A permanent-magnet rotor turning at 3,000 rpm needs its magnet rows closed at both ends, and material there that can be removed for balancing. Taking the rotor's axis as datum, the steel core offers a 63.96 mm register 3 mm high and four M4 threads, 11.2 mm deep, on a 77 mm circle; the magnets fill radii 43 to 52.9 mm, under a fragile band of 106.4 mm outside diameter. The rotor slides endways into a 108 mm stator bore while the magnets pull it sideways. With one at each end, 6,000 are made a year.

Ordinary steel here would bridge neighbouring poles and waste their flux, so the ring is non-magnetic 304. It is a flat ring, so I have the blank laser-cut from plate, 2 mm over size in outside diameter, with the 64 mm bore and four 4.5 mm holes milled in one set-up. The outside and its chamfer are then turned on an arbor in that bore: a laser's edge can be a few tenths out, which would use up the 0.2 mm by which the ring guards the band.

The outside is 106.8 mm. That stands 0.2 mm proud of the band, so the ring touches the stator before the band can, and still passes the bore with 0.6 mm to spare all round. A 1.5 mm chamfer on the outer edge leads the rotor in. The 8 mm thickness lets an M4 × 16 screw reach 8 mm into the core and gives depth for balancing: a 6 mm hole drilled 4 mm deep takes out 0.9 g. Spinning stresses the ring by only about 2 MPa.

The part in OpenSCAD (millimetres):

```openscad
// End ring. Closes the magnet rows; the rotor is balanced by drilling its face.

$fn = 192;
eps = 0.01;

CORE_BORE = 108;
AIR_GAP = 0.8;
BAND_T = 0.3;
MAGNET_R = CORE_BORE / 2 - AIR_GAP - BAND_T;
REGISTER_D = 64;
REGISTER_EDGE = 0.6;
END_RING_T = 8;
END_RING_CIRCLE = 77;
END_RING_R = MAGNET_R + BAND_T + 0.2;  // the rings stand proud of the band, and lead the rotor into the stator
END_RING_EDGE = 1.5;
M4_HOLE = 4.5;

module ring_of(diameter, count, first) {
    for (k = [0 : count - 1])
        rotate([0, 0, first + k * 360 / count])
            translate([diameter / 2, 0, 0])
                children();
}

module end_ring() {
    difference() {
        rotate_extrude()
            polygon([
                [REGISTER_D / 2 + REGISTER_EDGE, 0],
                [END_RING_R, 0],
                [END_RING_R, END_RING_T - END_RING_EDGE],
                [END_RING_R - END_RING_EDGE, END_RING_T],
                [REGISTER_D / 2, END_RING_T],
                [REGISTER_D / 2, REGISTER_EDGE]
            ]);
        ring_of(END_RING_CIRCLE, 4, 45)
            translate([0, 0, -eps])
                cylinder(h = END_RING_T + 2 * eps, d = M4_HOLE);
    }
}

end_ring();
```
